We need the window that closes each end of an underwater vehicle's dry hull. A camera tilts behind it.

Datum is the hull's end face, outward positive.
- Hull: 100 mm outside. Its end is bored 92 mm, down to a ledge at -4 mm that is open to 82 mm inside. A 91.5 × 2 O-ring lies in the bore's wall, between -2.7 mm and the face.
- Camera: tilts about a point on the axis at +2 mm and needs a clear sphere of 38 mm radius.
- Retaining ring: bored 92.4 mm, inner face at +6 mm. It holds the window through a 2 mm rubber cord on a 93.5 mm circle, which wants 1.6 mm of room and pushes with 2 N per mm.

Sea pressure is 3 MPa outside, air inside. Salt water, 0 to 50 °C. 600 a year.

A sphere centred on the tilt axis looks the same at every angle and carries pressure in compression. At 46 mm radius and 5 mm wall that is 3 × 46/(2 × 5) = 14 MPa, and the 41 mm inside clears the camera.

The shell runs on as a skirt that stands on the ledge. The sea's 20 kN on about 1,170 mm² of foot makes 17 MPa of bearing pressure. The skirt is 91.8 to 91.9 mm across and seals on the O-ring.

The flange only keeps the window in at the surface. Its underside stands 0.2 mm off the hull, so the sea never bends it. Its top is at 4.4 mm, which leaves the cord its 1.6 mm. Both roots are rounded, 0.4 mm below and 1 mm above, because acrylic cracks from sharp corners.

Clear acrylic, injection moulded. Shell, skirt and flange are each about 4 to 5 mm thick, to limit sink marks, and the skirt tapers slightly so that it leaves the tool.

The part in FreeCAD (millimetres):

```python
"""Main dome. Its shell runs on as a skirt that stands on the hull's ledge and carries the O-ring. The flange touches no metal, and takes only the cushion's push of 2 N a mm."""

import math
import FreeCAD as App
import Part
from FreeCAD import Vector

HULL_R, HULL_END = 50, 103
DOME_R, DOME_WALL, DOME_FLANGE, DOME_Y = 46, 5, 4.4, 105
DOME_IN = 4
FLANGE_GAP = 0.2
FLANGE_ROOTS = (0.4, 1)


def sin(angle):
    return math.sin(math.radians(angle))


def cos(angle):
    return math.cos(math.radians(angle))


centre, inner = DOME_Y - HULL_END, DOME_R - DOME_WALL
foot = math.sqrt(DOME_R ** 2 - (DOME_FLANGE - centre) ** 2)

start = Vector(inner * cos(8), 0, centre + inner * sin(8))
end = Vector(foot, 0, DOME_FLANGE)
top = Vector(0, 0, centre + DOME_R)
inner_top = Vector(0, 0, centre + inner)

skirt = Part.makePolygon([
    start,
    Vector(inner + 0.3, 0, -DOME_IN),
    Vector(DOME_R - 0.4, 0, -DOME_IN),
    Vector(DOME_R - 0.1, 0, 0.4 - DOME_IN),
    Vector(DOME_R - 0.05, 0, FLANGE_GAP),
    Vector(HULL_R, 0, FLANGE_GAP),
    Vector(HULL_R - 0.06, 0, DOME_FLANGE),
    end,
])
outside = Part.Arc(end, Vector(DOME_R * cos(45), 0, centre + DOME_R * sin(45)), top).toShape()
axis_line = Part.LineSegment(top, inner_top).toShape()
inside = Part.Arc(inner_top, Vector(inner * cos(45), 0, centre + inner * sin(45)), start).toShape()

wall = Part.Face(Part.Wire(skirt.Edges + [outside, axis_line, inside]))
p = Part.makeSolid(wall.revolve(Vector(0, 0, 0), Vector(0, 0, 1), 360))

for z, radius in zip((FLANGE_GAP, DOME_FLANGE), FLANGE_ROOTS):
    root = [e for e in p.Edges
            if not e.Degenerated
            and isinstance(e.Curve, Part.Circle)
            and abs(e.CenterOfMass.z - z) < 0.001
            and e.Curve.Radius < DOME_R]
    p = p.makeFillet(radius, root)

result = p
Part.show(result)
```
